Two acetal sliders, one above the other, run along a 4 mm aluminium rod in a small drive. At the end of their stroke both must stop 5.8 mm from the face of the bearing block in which the rod stands. Please design the stop that goes on the rod there; we need ten a year.

From the rod's axis, the upper slider's underside is 2.25 mm up and the lower slider's top 2.25 mm down. The motor pulls the upper slider against the stop with 226 N. A slot in the side wall takes part of it: the pull acts 6 mm to one side of the rod, and the slot's end is 21.25 mm from the rod on that same side. The lower slider arrives with less. On the rod's other side the upper slider reaches 5 mm past the rod's axis, the lower one only 1 mm. There is room for 14 mm across. The stop must not creep along the rod.

Levers about the slot's end give the stop 226 x 15.25 / 21.25 = 162 N. A plain ring carries it, pressed between slider and block, so the rod only keeps it in place.

I turn it from 10 mm bar of 6061 aluminium and leave the outside as it comes. At that size it reaches 2.75 mm over each slider's face. On the upper one this leaves a contact of 17.3 mm² beside the bore's chamfer, and the acetal sees 9 MPa. The lower one, which ends 1 mm past the rod's axis, has only 11.2 mm², but even 162 N would give 14 MPa there, and it arrives with less. An 8 mm ring would reach only 1.75 mm.

The length is 5.8 mm, so both sliders stop in one plane. The bore is 4.1 mm. Its 0.05 mm of play all round suits retaining compound, which stops the ring from wandering when nothing presses on it. One end of the bore has a 0.4 mm chamfer, to start it on the rod.

CAD program (CadQuery, mm):

```python
"""Short stop bush. z runs along the rod, from the bearing block's face to the sliders."""

import cadquery as cq

LEAD_IN = 0.4
CHANNELS = {1: -72, -1: -47}  # x: middle of the bearing block, in each of two drives
BLOCK_W = 22
SLIDER_STOP_X = -30.2
STRUT_SEAT = 4.1
STOP_BUSH_D, STOP_BUSH_L = 10, {side: SLIDER_STOP_X - x - BLOCK_W / 2 for side, x in CHANNELS.items()}
side = -1

result = (
    cq.Workplane("XY")
    .circle(STOP_BUSH_D / 2)
    .circle(STRUT_SEAT / 2)
    .extrude(STOP_BUSH_L[side])
    .faces(">Z")
    .edges(cq.selectors.RadiusNthSelector(0))
    .chamfer(LEAD_IN)
)
```
